A welding robot's cable harness leaves the cast turret through a notch in its wall and then swings with the arm. Something must hold and protect it there.

- The notch is 26 mm deep, measured from the flat side cover that closes its open side, and 28 mm high.
- The harness passes through the middle of the notch. It is 14.4 mm across, in a fabric sleeve.
- It must not creep lengthwise as the arm pulls and releases it, nor rub on the cast edge.
- The harness arrives with its plugs on, and they are larger than the harness.
- Grinding dust and spatter should stay out of the turret.
- 150 a year, with no money for a mould.

The piece has to fill a rectangular notch and grip a round bundle, so it is a 26 x 28 mm block of rubber with one hole. Rubber gives way to the bundle's uneven outline and doesn't chafe the sleeve.

The hole is 13 mm. On a 14.4 mm harness that squeezes it by about a tenth, which holds it lengthwise and closes the gap to dust. The rubber left round the hole is 6.5 mm thick toward cover and notch floor, and 7.5 mm above and below.

It is 12 mm thick and has the same section all through, so a water jet cuts it from sheet and no mould is needed; a laser would char rubber this thick and taper the hole. The plugs can't pass a 13 mm hole; the fitter slits one wall with a knife, puts the block over the harness and glues it into the notch. The side cover then holds the slit block in.

The part in build123d (millimetres):

```python
"""Harness grommet: z runs along the harness from the hole's middle, y points up, and the side cover lies at x = -13. NOTCH and NOTCH_AT are in the turret's coordinates."""

import math
from build123d import *

ADD = Mode.ADD
CUT = Mode.SUBTRACT
MIDDLE = (0, 0)


def point(axis, level, at=MIDDLE):
    u, v = at[:2]
    return Vector(*{"X": (level, u, v), "Y": (u, level, v), "Z": (u, v, level)}[axis[-1]])


def rect(u0, u1, v0, v1, r=0):
    return [(u0, v0, r), (u1, v0, r), (u1, v1, r), (u0, v1, r)]


def moved(corners, by):
    return [(c[0] + by[0], c[1] + by[1], *c[2:]) for c in corners]


def outline(axis, level, corners):
    """A closed wire of lines and tangent arcs through corners (u, v) or (u, v, radius)."""
    edges, ends = [], []
    for a, b, c in zip(corners[-1:] + corners[:-1], corners, corners[1:] + corners[:1]):
        tip, r = point(axis, level, b), b[2] if len(b) > 2 else 0
        p, q = (point(axis, level, a) - tip).normalized(), (point(axis, level, c) - tip).normalized()
        half = math.radians(p.get_angle(q)) / 2
        ends.append((tip + p * (r / math.tan(half)), tip + (p + q).normalized() * (r / math.sin(half) - r), tip + q * (r / math.tan(half))) if r else (tip,))
    for this, following in zip(ends, ends[1:] + ends[:1]):
        if len(this) > 1:
            edges.append(Edge.make_three_point_arc(*this))
        if (following[0] - this[-1]).length > 1e-6:
            edges.append(Edge.make_line(this[-1], following[0]))
    return Wire(edges)


def pad(axis, corners, start, end, mode=ADD):
    extrude(Face(outline(axis, start, corners)), abs(end - start), dir=point(axis, end - start).normalized(), mode=mode)


def disc(axis, at, d, start, end, mode=ADD):
    places = at if isinstance(at, list) else [at]
    add([Solid.make_cylinder(d / 2, abs(end - start), Plane(point(axis, min(start, end), p), z_dir=point(axis, 1))) for p in places], mode=mode)


SIDE_Y = 193
NOTCH = rect(-SIDE_Y, -167, 246, 274)
NOTCH_AT = (-180, 260)
TRUNK_D = 13  # squeezes the harness between turret and elbow by a tenth

with BuildPart() as grommet:
    pad("Z", moved(NOTCH, (-NOTCH_AT[0], -NOTCH_AT[1])), 0, 12)
    disc("Z", MIDDLE, TRUNK_D, 0, 12, CUT)

result = grommet.part
```
